- Two of these, one on each side, tie a hot-air pipe to its guide rods near the front end.
- Datum: the pipe's axis, and the plane of its front end.
- Pipe: stainless 304, 32 mm outside, 1.8 mm wall.
- Rod: 16 mm in diameter, parallel to the pipe, 40 mm to the side. Its front end lies 10 mm behind the datum plane and is tapped M6, 14 mm deep.
- Posts pass 54 mm from the axis. Above and below the axis only 17 mm is free, and the pipe already takes 16.
- Load: 270 N up or down between pipe and rod, if the lift jams.
- The pipe gets hot, and the rod must be replaceable.
- 400 a year.

A ring round the pipe would need height that isn't there: only 1 mm is free above and below it. So the yoke is an ear that meets the pipe's side with a hollow of 16 mm radius and is welded there. Stainless 304 matches the pipe.

The ear is milled from 10 mm plate, which fills the distance from the pipe's front end to the rod's. It is 22 mm high, 3 mm more than the rod on each side, and its round end lies 51 mm from the axis, 3 mm clear of the posts.

Bending at the pipe is small: 270 x 24 / (10 x 22² / 6) = 8 MPa.

An M6 x 16 cap screw holds the rod, so it can be changed. Its head sits in a counterbore 5 mm deep; the 5 mm left under it lets 11 mm of thread enter the rod.

CAD program (CadQuery, mm):

```python
"""Front yoke."""

import cadquery as cq

LOWER_Z, LOWER_RODS, TUBE_D = 390, 40, 32
FRONT_YOKE = (500, 510)
CLEARANCE = {2.5: 2.9, 3: 3.4, 4: 4.5, 5: 5.5, 6: 6.6, 8: 9}
COUNTERBORE = {2.5: 5, 3: 6, 4: 8, 5: 9.5, 6: 11, 8: 14}


def make_front_yoke():
    """One of two ears, welded to the sides of the air tube. The tube's axis runs along Y at x = 0, z = 390, and its front end lies at y = 500."""
    thickness = FRONT_YOKE[1] - FRONT_YOKE[0]
    return (
        cq.Workplane("XZ", origin=(0, FRONT_YOKE[0], LOWER_Z))
        .moveTo(0, -11)
        .lineTo(LOWER_RODS, -11)
        .threePointArc((LOWER_RODS + 11, 0), (LOWER_RODS, 11))
        .lineTo(0, 11)
        .close()
        .extrude(-thickness)
        .moveTo(0, 0)
        .circle(TUBE_D / 2)
        .cutBlind(-thickness)
        .moveTo(LOWER_RODS, 0)
        .cboreHole(CLEARANCE[6], COUNTERBORE[6], 5)
    )


result = make_front_yoke()
```
